To step a table from one row to the next, the operator turns a horizontal shaft with two fingers, at less than 5 N. The table moves at least 1.2 mm a row, a pinion of 5.4 mm pitch radius drives it, and a sprung ball resists with 4 N at the table. We need ten of the piece that the fingers turn. Measured inward from the shaft's free end, the 8 mm shaft has a flat 3.3 mm from its centre between 2.5 and 9.5 mm, and a retaining clip at 16 mm; the machine's base ends 8 mm beyond the free end, and a support lies 41 mm below the shaft.

The diameter sets both feel and force. At 34 mm the rim moves at least 1.2 × 17/5.4 = 3.8 mm for each row, enough to feel every click, and the ball's 4 N comes down to 4 × 5.4/17 = 1.3 N at the fingers. The support below stays 24 mm away.

The wheel is 16 mm long. It covers 11 mm of the shaft, stops 5 mm before the clip and stays 3 mm inside the end of the base. The bore is blind, with 4 mm of metal in front, so the operator sees and touches a closed face. An M4 set screw goes in from the rim, 11 mm from the front, and lands in the middle of the flat.

I turn it from aluminium bar. Its edges are broken by 0.8 mm, because fingers work on them all day. The screw's hole is the only feature that is not turned.

CAD program (build123d, mm):

```python
"""Hand wheel. Z runs inward from its front face, which lies 5 mm beyond the shaft's free end.
WHEEL_X, SHAFT_X and WHEEL_SCREW_X are counted inward from the end of the machine's base."""

import math
from build123d import *

EDGE = 0.3  # broken edge of turned pieces
PITCH = {2: 0.4, 2.5: 0.45, 3: 0.5, 4: 0.7, 5: 0.8, 6: 1, 8: 1.25}
WHEEL_X = 3
WHEEL_D = 34
WHEEL_L = 16
WHEEL_SCREW_X = 14
SHAFT_D = 8
SHAFT_X = 8
CUT = Mode.SUBTRACT


def polar(r, angle):
    return r * math.cos(math.radians(angle)), r * math.sin(math.radians(angle))


def point_of(d):
    """Length of a 118 degree drill point."""
    return d / 2 / math.tan(math.radians(59))


def hole(mouths, way, d, depth, blind=False, bore=None, sink=0, core=None, clear=0):
    """Holes from their mouths along a way. bore: (d, depth) of a counterbore; sink: diameter of a
    countersink; core: (d, depth) of a tap drill that runs on; clear: length freed before the mouth."""
    section = [(0, -clear)]
    if bore:
        section += [(bore[0] / 2, -clear), (bore[0] / 2, bore[1]), (d / 2, bore[1])]
    elif sink:
        section += [(sink / 2, -clear)] * bool(clear) + [(sink / 2, 0), (d / 2, (sink - d) / 2)]
    else:
        section += [(d / 2, -clear)]
    section += [(d / 2, depth)]
    if core:
        d, depth = core
        section += [(d / 2, section[-1][1]), (d / 2, depth)]
    section += [(0, depth + point_of(d) * blind)]
    tool = Solid.revolve(Face(Wire.make_polygon([(r, 0, z) for r, z in section])), 360, Axis.Z)
    add([Plane(m, z_dir=way).location * tool for m in mouths], mode=CUT)


def tapped(mouths, way, size, depth, through=False, pitch=None, clear=0):
    """Tapped holes; in a blind one the tap drill runs two pitches further."""
    pitch = pitch or PITCH[size]
    core = None if through else (round((size - pitch) * 20) / 20, depth + 2 * pitch)
    hole(mouths, way, size, depth, blind=not through, core=core, clear=clear)


def contour(profile):
    """Half section (r, z) of a turned piece. A profile is (start, outside, bore), each side a list of steps
    (d, up to z) or cones (d, d, up to z). Square corners are broken by EDGE, or by the profile's fourth size outside and its fifth in the bore."""
    def side(steps):
        z, points = profile[0], []
        for *ds, end in steps:
            points += [(ds[0] / 2, z), (ds[-1] / 2, end)]
            z = end
        return points

    outside = side(profile[1])
    ends, (edge, bore_edge, *_) = (outside[0][1], outside[-1][1]), (*profile[3:], EDGE, EDGE)
    raw = outside + side(profile[2] or [(0, ends[1])])[::-1]
    raw = [p for k, p in enumerate(raw) if math.dist(p, raw[k - 1]) > 1e-6]
    points = []
    for a, b, c in zip(raw[-1:] + raw, raw, raw[1:] + raw[:1]):
        la, lc = math.dist(a, b), math.dist(b, c)
        turn = ((b[0] - a[0]) * (c[1] - b[1]) - (b[1] - a[1]) * (c[0] - b[0])) / la / lc
        size = min(edge if b in outside else bore_edge, 0.4 * la, 0.4 * lc)
        fine_bore = b not in outside and (b[0] < 1.2 or b[0] < 3.9 and b[1] not in ends)
        if turn > 0.999 and b[0] > 0.5 and size > 0.15 and not fine_bore:
            points += [tuple(q + (p - q) * size / n for p, q in zip(far, b)) for far, n in ((a, la), (c, lc))]
        else:
            points.append(b)
    return points


def turned(profile):
    """Revolves a profile about Z."""
    with BuildSketch(Plane.XZ) as sketch:
        Polygon(*contour(profile), align=None)
    revolve(sketch.sketch, Axis.Z)


def radial(r, angle, z):
    """Mouth and way of a hole that runs toward Z."""
    return [(*polar(r, angle), z)], (*polar(-1, angle), 0)


HAND_WHEEL = (0, [(WHEEL_D, WHEEL_L)], [(0, SHAFT_X - WHEEL_X - 1), (SHAFT_D, WHEEL_L)], 0.8)

with BuildPart() as wheel:
    turned(HAND_WHEEL)
    tapped(*radial(WHEEL_D / 2, 90, WHEEL_SCREW_X - WHEEL_X), 4, WHEEL_D / 2, through=True)

result = wheel.part
```
